A robot's turret is turned by three spur gears in an open-topped, greased chamber. We need one piece that closes the chamber, takes its M6 grease nipple and carries the motor, shaft down. Heights are from the chamber's rim; distances run from the turning axis along the line of gears.

- At 0: centre gear's bearing, 176 outside, from 0 to 13. A fixed 100 mm cable tube passes through and needs a 130 x 12 lip seal.
- At 207: a 25 mm idler pin enters 12 mm and pushes with up to 5.6 kN, shared with its lower seat.
- At 300: pinion bearing, 78 outside, from 8 to 18. The motor's face is at 200: 180 square, turned 5 degrees from the line, spigot 114.3, four M12 on a 200 circle.
- The rim runs from radius 180, 76 and 33 out to 214, 105 and 49 round the three centres.
- A cable clip needs an M6 hole at radius 177, height 180, 109 degrees anticlockwise from the motor.

The motor weighs 33 kg and peaks at 72 N m. Make 60 a year.

Gear centres and motor must stay in line, so cover and pedestal are one casting rather than two bolted pieces. It is ductile iron, sand cast with a core for the hollow neck and another round its outside, because the flange overhangs it.

The plate is 18 mm thick and follows the three circles of the rim. The seats for the centre bearing, the idler pin and the pinion bearing are all bored from the sole, so one setting fixes their distances. Two 10 mm dowels place the cover on the turret, and ten M8 screws hold it.

The neck round the pinion is about 82 mm wide inside, so the 78 mm bearing passes down it with the motor. At the top it widens into a 184 mm square flange, 28 mm thick, which takes M12 threads 20 mm deep. Two crossed ribs, 22 mm thick, run to the flange's corners, where the motor's screws pull.

A raised collar in the middle holds the tube's seal. A 20 mm thick post carries the cable clip.

CAD program (CadQuery, mm):

```python
"""Motor pedestal. The chamber's rim is at z = 350. Axis 1, the turning axis, is z; the line of gears points 103 degrees clockwise from x, seen from above."""

import math
import cadquery as cq

ELBOW_MOUTH, ELBOW_SEAL = 130, 12
SLIP = 0.03
SNUG = 0.02
LEAD_IN = 1
CHAMBER_Z = (296, 350)
MODULE1 = 3
TEETH1 = (17, 45, 93)
JOURNAL1_Z = (358, 368)
MOTOR1_BEARING, MOTOR1_TURN, MOTOR1_Z = -103, -98, 550  # where the motor stands round axis 1, and where its plugs point
COVER_T, COVER_R, COVER_TOP = 18, 212, 386
IDLER_R = MODULE1 * (TEETH1[1] + TEETH1[2]) / 2
MOTOR1_R = IDLER_R + MODULE1 * (TEETH1[0] + TEETH1[1]) / 2
SERVO_FLANGE, SERVO_SPIGOT, SERVO_CIRCLE, SERVO_SCREW = 180, 114.3, 200, 12
PITCH = {3: 0.5, 4: 0.7, 5: 0.8, 6: 1, 8: 1.25, 10: 1.5, 12: 1.75, 16: 2, 20: 2.5, 24: 3}
CLEAR = {3: 3.4, 4: 4.5, 6: 6.6, 8: 9, 10: 11, 12: 13.5, 16: 17.5, 20: 22, 24: 26}


def polar(r, angle):
    return r * math.cos(math.radians(angle)), r * math.sin(math.radians(angle))


def outline(*points):
    """A face through corners (u, v) or (u, v, radius)."""
    corners = [p[:2] for p in points]
    face = cq.Sketch().polygon(corners + corners[:1])
    for p in points:
        if len(p) == 3:
            corner = cq.selectors.NearestToPointSelector((p[0], p[1], 0))
            face = face.reset().vertices(corner).fillet(p[2])
    return face.reset()


def lathed(*points):
    """Half the cut through a round piece, corners (r, z) or (r, z, radius), revolved about z."""
    return cq.Workplane("XZ").placeSketch(outline(*points)).revolve(360, (0, 0, 0), (0, 1, 0))


def seat(at, z, d, deep):
    """The tool for a bore with a lead-in, upwards from z, or downwards if the depth is negative."""
    r, edge = d / 2, math.copysign(LEAD_IN, deep)
    tool = lathed((0, z), (r + LEAD_IN, z), (r, z + edge), (r, z + deep), (0, z + deep))
    return tool.translate((at[0], at[1], 0))


def tapped(places, m, deep):
    return places.cboreHole(round(m - PITCH[m], 1), m, deep, deep + 3 * PITCH[m])


IDLER = polar(IDLER_R, MOTOR1_BEARING)
MOTOR1 = polar(MOTOR1_R, MOTOR1_BEARING)
# x runs from axis 1 through the idler to the motor
TRAIN = cq.Plane(origin=(0, 0, CHAMBER_Z[1]), xDir=(*polar(1, MOTOR1_BEARING), 0), normal=(0, 0, 1))
MOTOR1_FACE = cq.Plane(origin=(*MOTOR1, MOTOR1_Z), xDir=(*polar(1, MOTOR1_TURN), 0), normal=(0, 0, 1))
COVER_SCREWS = [polar(197, a) for a in range(50, 311, 37)] + [(262, 72), (262, -72)]
POST_CLIP = (176, 18, MOTOR1_Z - 20)
COVER_DOWELS = [polar(197, a) for a in (105, 255)]

top, w = CHAMBER_Z[1] + COVER_T, SERVO_FLANGE / 2 + 2

# The cover of the axis 1 gears: circles round the three gears
cover = (
    cq.Workplane("XY", origin=(0, 0, CHAMBER_Z[1]))
    .circle(COVER_R).extrude(COVER_T)
    .moveTo(IDLER_R, 0).circle(103).extrude(COVER_T)
    .moveTo(MOTOR1_R, 0).circle(50).extrude(COVER_T)
    .edges("|Z").filter(lambda e: abs(e.Center().y) > 1).fillet(20)
    .faces(">Z").edges().fillet(3)
    .rotate((0, 0, 0), (0, 0, 1), MOTOR1_BEARING)
)
cover = cover.union(lathed((0, 360), (106, 360), (100, COVER_TOP, 6), (0, COVER_TOP)))

# The motor's pedestal
pedestal = lathed((0, 360), (49, 360), (53, 480, 60), (84, MOTOR1_Z - 42, 10), (84, MOTOR1_Z - 20), (0, MOTOR1_Z - 20))
flange = (
    cq.Workplane("XY", origin=(0, 0, MOTOR1_Z - 28))
    .rect(2 * w, 2 * w).extrude(28)
    .edges("|Z").fillet(20)
    .faces("<Z").edges().fillet(4)
)
rib = (
    cq.Workplane("XZ", origin=(0, 11, 0))
    .placeSketch(outline((-46, 400), (46, 400), (112, MOTOR1_Z - 40, 20), (112, MOTOR1_Z - 20),
                         (-112, MOTOR1_Z - 20), (-112, MOTOR1_Z - 40, 20)))
    .extrude(22)
    .faces("|Y").edges().fillet(4)
)
pedestal = pedestal.union(flange)
for turn in (45, 135):
    pedestal = pedestal.union(rib.rotate((0, 0, 0), (0, 0, 1), turn))
cover = cover.union(pedestal.rotate((0, 0, 0), (0, 0, 1), MOTOR1_TURN).translate((*MOTOR1, 0)))

# carries the cable clip
post = (
    cq.Workplane("XY", origin=(POST_CLIP[0] - 6, POST_CLIP[1] + 10, top - 2))
    .rect(40, 20).extrude(MOTOR1_Z - top + 2)
    .edges("|Z").fillet(4)
    .faces(">Z").edges().fillet(3)
)
cover = cover.union(post)

# The hollows for the motor's shaft and the tube
shaft_room = lathed((0, 340), (35, 340), (35, JOURNAL1_Z[1] - 2), (41, JOURNAL1_Z[1] + 10), (41, 495, 40),
                    (52, MOTOR1_Z - 25, 20), (52, MOTOR1_Z + 1), (0, MOTOR1_Z + 1))
cover = cover.cut(shaft_room.translate((*MOTOR1, 0)))
cover = cover.cut(lathed((0, 340), (82, 340), (82, top - 1), (58, top - 1), (58, 400), (0, 400)))

cover = (
    cover
    .cut(seat((0, 0), CHAMBER_Z[1], 176 + SLIP, 13))  # centre gear bearing
    .cut(seat(IDLER, CHAMBER_Z[1], 25, 13))  # idler pin seat
    .cut(seat(MOTOR1, CHAMBER_Z[1], 78 + SNUG, JOURNAL1_Z[1] + 8 - CHAMBER_Z[1]))  # pinion bearing
    .cut(seat((0, 0), COVER_TOP, ELBOW_MOUTH, -ELBOW_SEAL))  # tube seal
    .cut(seat(MOTOR1, MOTOR1_Z, SERVO_SPIGOT, -6))  # motor spigot
)

# Dowels, cover screws and grease nipple
cover = (
    cover.copyWorkplane(cq.Workplane(TRAIN))
    .pushPoints(COVER_DOWELS).circle(10 / 2).cutBlind(COVER_T + 1)
    .pushPoints(COVER_SCREWS).circle(CLEAR[8] / 2).cutBlind(COVER_T + 1)
    .pushPoints([(-140, 0)]).circle(6 / 2).cutBlind(COVER_T + 1)
)

# Holes by which the casting is screwed to the machine's table, sunk where the face is milled
r = CLEAR[6] / 2
clamping = lathed((0, 0), (10, 0), (10, 6), (r, 6 + 0.6 * (10 - r)), (r, COVER_T + 1), (0, COVER_T + 1))
for a in (68, 180, 292):
    cover = cover.cut(clamping.translate((*polar(197, MOTOR1_BEARING + a), CHAMBER_Z[1])))

# Motor screws and cable clip
cover = tapped(cover.copyWorkplane(cq.Workplane(MOTOR1_FACE)).polarArray(SERVO_CIRCLE / 2, 45, 360, 4), SERVO_SCREW, 20)
cover = tapped(cover.copyWorkplane(cq.Workplane("XZ", origin=POST_CLIP)).pushPoints([(0, 0)]), 6, 10)

result = cover
```
